Two hollow beams cross the lifting boom of a welding positioner, between its side girders. The frame needs a pair of diagonals, so that it can't rack sideways: 40 a year.

Datum: the boom's middle line, the front face of the rear beam, and the beams' top. The front beam's rear face lies 605 ahead. Both beams are 200 deep, with 8 mm walls and corners of radius 16, and reach the girders' inner faces at 675 either side. A thin deck lies on top of them.

Allow 5 kN sideways at the boom's tip, a tenth of the payload, for a load that the crane sets down askew. The joints are welded, and the boom is painted afterwards.

A diagonal between the beams takes racking as plain push or pull. I saw it from S355 hollow section, 80 × 60 × 5, with both ends mitred by 40° and parallel. It is 605 / cos 40° = 790 long. Turned over, the same piece serves the other side.

At the rear the pair starts 70 either side of the middle, with 36 between the ends for the torch. At the front each ends 578 out, which leaves 45 to the girder.

Its top lies 16 below the beams' top, just where their rounded corners end, so the whole end meets a flat wall.

If the two share 5 kN, each carries 2.5 / sin 40° = 3.9 kN, about 3 MPa. Strength doesn't set the section, then; a 5 mm wall welds well to the beams' 8.

The model, in build123d:

```python
"""Brace. The origin is the middle of its rear end, 70 from the boom's middle line and 46 below the beams' top; x runs along the brace, 40 degrees off the boom's line."""

import math
from build123d import *

BEAM_W = 100
BEAM_AT = (700, 1405)  # along the deck
BRACE_W = 80
BRACE_H = 60
BRACE_T = 5
BRACE_R = 10
BRACE_A = 40


def polar(radius, angle, centre=(0, 0)):
    return centre[0] + radius * math.cos(math.radians(angle)), centre[1] + radius * math.sin(math.radians(angle))


def tan(angle):
    return math.tan(math.radians(angle))


BRACE = ((BEAM_AT[1] - BEAM_AT[0] - BEAM_W) / polar(1, BRACE_A)[0], BRACE_A, BRACE_A)


def box_section(w, h, wall, r):
    with BuildSketch(Plane.YZ) as section:
        RectangleRounded(w, h, r)
        RectangleRounded(w - 2 * wall, h - 2 * wall, r - wall, mode=Mode.SUBTRACT)
    return section.sketch


def sawn(section, length, start=0, end=0, bevel=False):
    """A length along x; its ends are mitred across y, or bevelled across z."""
    def cut(x, angle):
        return Plane((x, 0, 0), z_dir=(1, 0, -tan(angle)) if bevel else (1, -tan(angle), 0))
    with BuildPart() as bar:
        extrude(section, amount=2 * length, both=True)
        split(bisect_by=cut(0, start), keep=Keep.TOP)
        split(bisect_by=cut(length, end), keep=Keep.BOTTOM)
    return bar.part


result = sawn(box_section(BRACE_W, BRACE_H, BRACE_T, BRACE_R), *BRACE)
```
